The last gear in a robot vacuum's wheel drive sits on the wheel's axle. Each robot has two, so we need 200,000 a year.

Take the axle's shoulder, 6.4 mm in diameter, as datum, outboard positive. Beyond it the axle has a knurled seat 5.3 mm in diameter and 3.6 mm long. The driving pinion is nylon: 13 teeth, module 0.6, 20° pressure angle, profile shift +0.3, on a centre distance of 18.6 mm, with its teeth running from −0.4 to 4.0 mm. The ratio is 49 to 13.

Room is tight. Another gear's face passes at −0.4 mm, a bearing boss 12 mm in diameter ends at 3.8 mm, the cover lies at 4.5 mm, and the case wall is 16.2 mm from the axis.

The wheel takes 0.1 N m in normal running and 0.45 N m at a door sill, at up to 85 rpm, in both directions. The case is greased and closed; expect 1,000 hours.

Forty-nine teeth follow from the ratio. The pinion's shift of +0.3, which saves its 13 teeth from undercut, needs −0.3 here to keep the centre distance. The tip diameter comes to 30.2 mm, about 1 mm clear of the case.

The pinion is nylon, so I choose acetal: the two run together better than like on like. At 0.45 N m the teeth carry 0.45 / 0.0147 = 31 N. Over a 4 mm face, with a form factor of about 0.4, that is 32 MPa, which acetal stands for the short time at a sill.

The bore is 5.22 mm, pressed over the knurl until the hub meets the shoulder, so nothing has to be set. The hub is only 3.6 mm thick: a recess 13 mm in diameter on the outboard face keeps it 0.2 mm off the bearing boss, while the teeth keep their full width.

A ring 1.5 mm deep on the other face thins the web, so it shrinks evenly, and hides the gate.

CAD program (build123d, mm):

```python
"""Axle gear."""

import math
from build123d import *

SIDES = (1, -1)
DRAFT = 0.6
MODULE, BACKLASH = 0.6, 0.12
WHEEL_TEETH = 49
SHIFT = 0.3
GEAR_SEAT_D = 5.3
AXLE_GEAR_W = 4
AXLE_GEAR_HUB = 3.6
ADD = Mode.ADD
CUT = Mode.SUBTRACT
ASIDE = Mode.PRIVATE


def sin(angle):
    return math.sin(math.radians(angle))


def cos(angle):
    return math.cos(math.radians(angle))


def tan(angle):
    return math.tan(math.radians(angle))


def rect(xs, ys):
    return [(xs[0], ys[0]), (xs[1], ys[0]), (xs[1], ys[1]), (xs[0], ys[1])]


def polar(r, angle, centre=(0, 0)):
    return centre[0] + r * cos(angle), centre[1] + r * sin(angle)


def posts(spots, d, z0, z1, draft=DRAFT, mode=ADD, on=Plane.XY):
    """Round posts or holes, d across at z0, drawn in by the draft on their way to z1."""
    high, end = abs(z1 - z0), d / 2 - abs(z1 - z0) * tan(draft)
    seats = [Plane(on.from_local_coords((*p[:2], z0)), on.x_dir, on.z_dir * math.copysign(1, z1 - z0)) for p in spots]
    solids = [Solid.make_cone(d / 2, end, high, seat) if draft else Solid.make_cylinder(d / 2, high, seat) for seat in seats]
    return solids if mode == ASIDE else add(solids, mode=mode)


def holes(spots, d, z0, z1, draft=0, on=Plane.XY):
    posts(spots, d, z0, z1, draft, CUT, on)


def bores(spots, d, mouth, floor, draft=0.55, mode=CUT):
    """Upright cored holes with a lead-in of 0.3 at the mouth."""
    lead = mouth + math.copysign(0.3, floor - mouth)
    profile = [(0, mouth), (d / 2 + 0.3, mouth), (d / 2, lead), (d / 2 - abs(floor - lead) * tan(draft), floor), (0, floor)]
    add([turned(profile, at, mode=ASIDE) for at in spots], mode=mode)


def turned(profile, at=(0, 0), sweep=(0, 360), mode=ADD):
    """A profile of (radius, z) turned about an upright axis; the sweep is counted from -y."""
    seat = Plane((*at, 0), (sin(sweep[0] + 180 * (sweep[1] == 360)), -cos(sweep[0] + 180 * (sweep[1] == 360)), 0))
    section = Face(Wire.make_polygon([seat.from_local_coords((r, 0, z)) for r, z in profile]))
    return revolve(section, Axis((*at, 0), (0, 0, 1)), sweep[1] - sweep[0], mode=mode)


def teeth(count, z0, z1, shift=0):
    """Involute spur teeth of 20 degrees, the first on +x."""
    pitch = MODULE * count / 2
    base, tip, root = pitch * cos(20), pitch + MODULE * (1 + shift), pitch - MODULE * (1.25 - shift)
    involute = lambda r: math.degrees(math.tan(a := math.acos(min(base / r, 1))) - a)
    half = lambda r: math.degrees((MODULE * (math.pi / 2 + 2 * shift * tan(20)) - BACKLASH / 2) / (2 * pitch)) + involute(pitch) - involute(r)
    low = root if base < root + 0.3 else base
    edges = []
    for k in range(count):
        spot = lambda r, side, n=k: polar(r, 360 * n / count + side * half(r))
        for side in SIDES:
            edges.append(Edge.make_three_point_arc(spot(low, side), spot((low + tip) / 2, side), spot(tip, side)))
            if low > root:
                edges.append(Edge.make_line(spot(root, side), spot(low, side)))
        edges += [Edge.make_line(spot(tip, -1), spot(tip, 1)), Edge.make_line(spot(root, 1), spot(root, -1, k + 1))]
    extrude(Pos(0, 0, z0) * Face(Wire(edges)), z1 - z0, dir=(0, 0, 1))


ORIGIN = [(0, 0)]

with BuildPart() as gear:
    teeth(WHEEL_TEETH, 0, AXLE_GEAR_W, -SHIFT)
    turned(rect((5, 11.8), (0, 1.5)), mode=CUT)
    holes(ORIGIN, 13, AXLE_GEAR_HUB, AXLE_GEAR_W)
    bores(ORIGIN, GEAR_SEAT_D - 0.08, 0, AXLE_GEAR_W, 0)

result = gear.part
```
